On the outer face of a belt grinder's frame sits an air slide that carries the contact wheel's axle. Cover it against sparks, grit and bumps. Datum: the wheel's axis on the frame's face; x forward, z up, heights outward.

The slide's body reaches from x −190 to 52 and 68 either way in z, tilted nose-down by 8°. It stands 37 high at most. The axle's end, a disc 88 across and 36 high, moves 10 mm up and down.

Threads M6 in the frame: x −328, z 138 and −28; x −210, z 118 and −60; x −49, z 96 and −104. Two 6 mm air hoses come in from above, around x −120, z 125. The frame's lower edge runs from x −430, z −90 to a corner at x −30, z −122, rounded to 60, and from there up to x 184, z −45.

It must come off with one hand tool for service. One per head, 1,000 heads a year.

The tallest thing underneath is 37 high, so the inside is 39 and the outside 45, with a roof 6 thick. That leaves 2 over the slide's body and 3 over the moving disc.

Sand-cast aluminium gives a rigid lid that shrugs off a bump, at low weight on a robot's tool. The walls are 5 to 8 thick and lean inward, which serves as draft. The front corners are rounded generously, following the slide's round nose, and the cover tapers toward the rear. The lower one has a radius of 120, so that the rim lands on the frame with 0.6 to spare. With 108 it would hang up to 5.4 over the frame's edge around x 0, which is the whole wall, and leave a slit for grit.

The six screws pass through pillars that run the full height inside the cover, so tightening them cannot bend the roof. The pillars are cast with the lid and grow from 14 at the rim to 17 at the roof. Standing free, they would leave at most 4.4 of sand at the roof between each pillar and the nearest wall, 39 deep, and it would break off. So each pillar runs on into the wall beside it, at its own width and over its full height, and the two at the rear fill their corners. Shallow spot faces seat the heads outside, where one key reaches them all.

A notch 48 wide and 32 high in the upper wall lets the hoses in. They fill under 4% of it, so left open it would let in sparks and grit too. A silicone rubber plug of 48 by 32, bonded into the notch and slit from the rim to two 6 mm holes, closes it, and the cover still lifts off with the hoses in place. Only the rim, notch and screw holes are machined.

The model, in CadQuery:

```python
"""Nose cover. The brief's datum lies at (700, 100, -500); x points forward, y outward and z up."""

import math
import cadquery as cq

STOCK = 3  # on cast faces that are machined
CLEAR = {6: 6.6}
COUNTERBORE = {6: 11}


def outline(corners, y):
    """A closed wire at that y through corners (x, z) or (x, z, radius)."""
    points, runs = [cq.Vector(*c[:2]) for c in corners], []
    for k, (p, c) in enumerate(zip(points, corners)):
        if len(c) > 2 and c[2]:
            a, b = (points[k - 1] - p).normalized(), (points[(k + 1) % len(points)] - p).normalized()
            half = math.acos(a.dot(b)) / 2
            reach = c[2] / math.tan(half)
            runs.append([p + a * reach, p + (a + b).normalized() * (c[2] / math.sin(half) - c[2]), p + b * reach])
        else:
            runs.append([p])
    at = runs[0][0]
    path = cq.Workplane("XZ", origin=(0, y, 0)).moveTo(at.x, at.y)
    for run in runs:
        if (run[0] - at).Length > 1e-6:
            path = path.lineTo(run[0].x, run[0].y)
        if len(run) == 3:
            path = path.threePointArc((run[1].x, run[1].y), (run[2].x, run[2].y))
        at = run[-1]
    return path.close().val()


def loft(*sections):
    """A ruled loft through sections (corners, y)."""
    return cq.Workplane(obj=cq.Solid.makeLoft([outline(corners, y) for corners, y in sections], True))


FRAME_OUT = 100
NOSE_BOLTS = [(372, -362), (372, -528), (490, -382), (490, -560), (651, -404), (651, -604)]
NOSE_H, NOSE_SPOT = 45, 1.5


def nose_edge(inset):
    return [(350 + inset, -341 - inset, 16 - inset), (772 - inset, -400 - inset, 112 - inset), (772 - inset, -655 + inset, 120 - inset), (350 + inset, -545 + inset, 16 - inset)]


def nose_skin():
    return loft(*[(nose_edge(inset), FRAME_OUT + y) for inset, y in ((0, -STOCK), (2, NOSE_H - 6), (7, NOSE_H))])


def nose_pillar(x, z, r):
    """Round toward the middle, it runs on into the wall above or below; the two at the rear fill their corners. So no thin sand stands beside it."""
    s = math.copysign(1, z + 500)
    rear = (340, z - s * r) if x < 400 else (x - r, z - s * r, r)
    return [rear, (x + r, z - s * r, r), (x + r, z + s * 30), (rear[0], z + s * 30)]


def nose_room():
    room = loft(*[(nose_edge(inset), FRAME_OUT + y) for inset, y in ((6, -STOCK), (9, NOSE_H - 6))])
    for p in NOSE_BOLTS:
        room = room.cut(loft(*[(nose_pillar(*p, r), FRAME_OUT + y) for r, y in ((7, -STOCK), (8.5, NOSE_H))]))
    return room


skin = nose_skin()
room = nose_room()

rim = cq.Workplane("XY").box(515, STOCK, 380, centered=False).translate((305, FRAME_OUT - STOCK, -675))

# a bonded plug of silicone rubber closes it round the hoses
hose_notch = (
    cq.Workplane("XY")
    .box(48, 32, 36, centered=False)
    .edges("|Y")
    .fillet(11)
    .translate((556, FRAME_OUT, -392))
)

casting = skin.cut(room).cut(rim).cut(hose_notch)

# screws
result = (
    casting.copyWorkplane(cq.Workplane("ZX", origin=(0, FRAME_OUT + NOSE_H, 0)))
    .pushPoints([(z, x) for x, z in NOSE_BOLTS])
    .cboreHole(CLEAR[6], COUNTERBORE[6], NOSE_SPOT)
)
```
